The camera head of a robotic mower needs a foot that carries it level on the sloping roof. Datum: ground, midway between the cutter axes; y to the rear.

The roof has a flat seat, 86 mm wide with corners of radius 7. It climbs from z = 207 at y = -137 to z = 226 at y = -27. It offers upright pilot holes for 3.5 mm screws at (±35, -126) and (±35, -40), and a 22 mm opening at (0, -98). The head's floor is level at z = 233. The head spans y = -122 to -48 and overhangs both sides; its screws, also 3.5 mm, come from below at (±17, -84) and (±17, -62). A 4 mm cable runs down through (0, -98).

The head weighs about 0.25 kg, sees 3 g in landings, and gives off about 5.5 W. Sun and hose water. 50,000 a year.

The load is small, 0.25 × 9.81 × 3 = 7.4 N, but the head must not wander as the roof warms, and its heat should have a way out. A die casting in A380 answers both; powder coating protects it.

A plate 2.8 mm thick covers the roof's seat and spreads the load over the plastic. From it rises a hollow column, 52 × 63 mm at its level top and widening downward by 7° a side, so it releases from the die and stands broad. Its walls and top are about 3 mm thick. Being open below, it lets a driver reach the four head screws before the foot goes on the roof, and the cable drops through a 12 mm hole into the roof's opening.

The four foot screws stand before and behind the head, on small level seats, so the complete camera is fitted and removed from above. Two low ribs run along the plate on each side. These ribs, the plate's edge and the holes would drag in the die if they stood plumb, so each has 2° of draft a side. The ribs and the edge narrow upward: each rib thins from 2.3 mm at its front foot to 1.4 mm at its rear crest, and the plate's rear edge lies 0.7 mm inside the seat's. The holes widen downward, as the column's inside does, and keep their full clearance at the top.

The model, in FreeCAD:

```python
"""Camera pedestal."""

import math
import FreeCAD as App
import Part
from FreeCAD import Vector

WALL = 3
DRAFT = 2  # degrees a side, on the ribs, the plate's edge and the holes
CLEAR = {2.9: 3.2, 3: 3.4, 3.5: 3.9, 4: 4.5, 4.2: 4.6}
Z = Vector(0, 0, 1)
SIDES = (1, -1)


def tan(degrees):
    return math.tan(math.radians(degrees))


def between(a, b, x):
    """The second coordinate of the line through a and b where the first is x."""
    return a[1] + (b[1] - a[1]) * (x - a[0]) / (b[0] - a[0])


def both(half):
    """Points right of x = 0, followed by their mirror images."""
    return [*half, *[(-p[0], *p[1:]) for p in reversed(half)]]


def outline(rect, z, inset=0):
    """A closed wire at height z around rect (x0, x1, y0, y1, corner radius), moved inward by inset."""
    x0, x1, y0, y1, r = rect
    x0, x1, y0, y1 = x0 + inset, x1 - inset, y0 + inset, y1 - inset
    if not r:
        return Part.makePolygon([Vector(x, y, z) for x, y in ((x0, y0), (x1, y0), (x1, y1), (x0, y1), (x0, y0))])
    r -= inset
    m = r * (1 - math.sqrt(0.5))
    bends = [
        [Vector(x0, y0 + r, z), Vector(x0 + m, y0 + m, z), Vector(x0 + r, y0, z)],
        [Vector(x1 - r, y0, z), Vector(x1 - m, y0 + m, z), Vector(x1, y0 + r, z)],
        [Vector(x1, y1 - r, z), Vector(x1 - m, y1 - m, z), Vector(x1 - r, y1, z)],
        [Vector(x0 + r, y1, z), Vector(x0 + m, y1 - m, z), Vector(x0, y1 - r, z)],
    ]
    edges = []
    for bend, following in zip(bends, [*bends[1:], bends[0]]):
        edges.append(Part.Arc(*bend).toShape())
        edges.append(Part.LineSegment(bend[-1], following[0]).toShape())
    return Part.Wire(edges)


def prism(rect, z0, z1, draft, inset=0):
    """The outline at z0, narrowing toward z1 by the draft in degrees."""
    return Part.makeLoft([outline(rect, z0, inset), outline(rect, z1, inset + abs(z1 - z0) * tan(draft))], True, True)


def post(x, y, d, z0, z1, draft):
    """Upright and round: d across at z0, narrowing toward z1."""
    length = abs(z1 - z0)
    return Part.makeCone(d / 2, d / 2 - length * tan(draft), length, Vector(x, y, z0), Z if z1 > z0 else -Z)


PAD_FRONT, PAD_REAR, PAD_HALF = (-137, 207), (-27, 226), 43  # the camera's seat: (y, z) of its ends
CAMERA_SCREWS, CAMERA_LEAD = both([(35, -126), (35, -40)]), (0, -98)


def pad_z(y):
    return between(PAD_FRONT, PAD_REAR, y)


def slab(z0, z1):
    """What lies between two planes parallel to the camera's seat."""
    side = [Vector(-60, y, pad_z(y) + z) for y, z in ((-150, z0), (-10, z0), (-10, z1), (-150, z1))]
    return Part.Face(Part.makePolygon([*side, side[0]])).extrude(Vector(120, 0, 0))


def camera_pad(z0, z1):
    """A slab within the seat's outline, which narrows upward from the seat's lowest edge."""
    low = -(PAD_FRONT[1] - 180) * tan(DRAFT)
    return slab(z0, z1).common(prism((-PAD_HALF, PAD_HALF, PAD_FRONT[0], PAD_REAR[0], 7), 180, 250, DRAFT, low))


HEAD_FLOOR = 233
HEAD_SCREWS = both([(17, -84), (17, -62)])
CAMERA_SEATS = [(x, y, pad_z(y) + 3.6) for x, y in CAMERA_SCREWS]

column = (-26, 26, -117, -54, 5)
pedestal = camera_pad(0, 2.8).multiFuse([
    prism(column, HEAD_FLOOR, 205, -7).cut(slab(-30, 1)),
    *[post(x, y, 9, z, z - 2, -3) for x, y, z in CAMERA_SEATS],
    *[slab(1, 5.5).common(prism((s * x - 1.25, s * x + 1.25, -116, -50, 0), 211, 229, DRAFT)) for s in SIDES for x in (33.5, 37.5)],  # fins
]).removeSplitter()
pedestal = pedestal.cut([
    prism(column, HEAD_FLOOR - WALL, 200, -7, 2.6),
    # the holes widen downward
    post(*CAMERA_LEAD, 12, HEAD_FLOOR + 1, 225, -DRAFT),
    *[post(x, y, CLEAR[3.5], z + 1, 200, -DRAFT) for x, y, z in CAMERA_SEATS],
    *[post(x, y, CLEAR[3.5], HEAD_FLOOR + 1, 200, -DRAFT) for x, y in HEAD_SCREWS],
])

result = pedestal
Part.show(result)
```
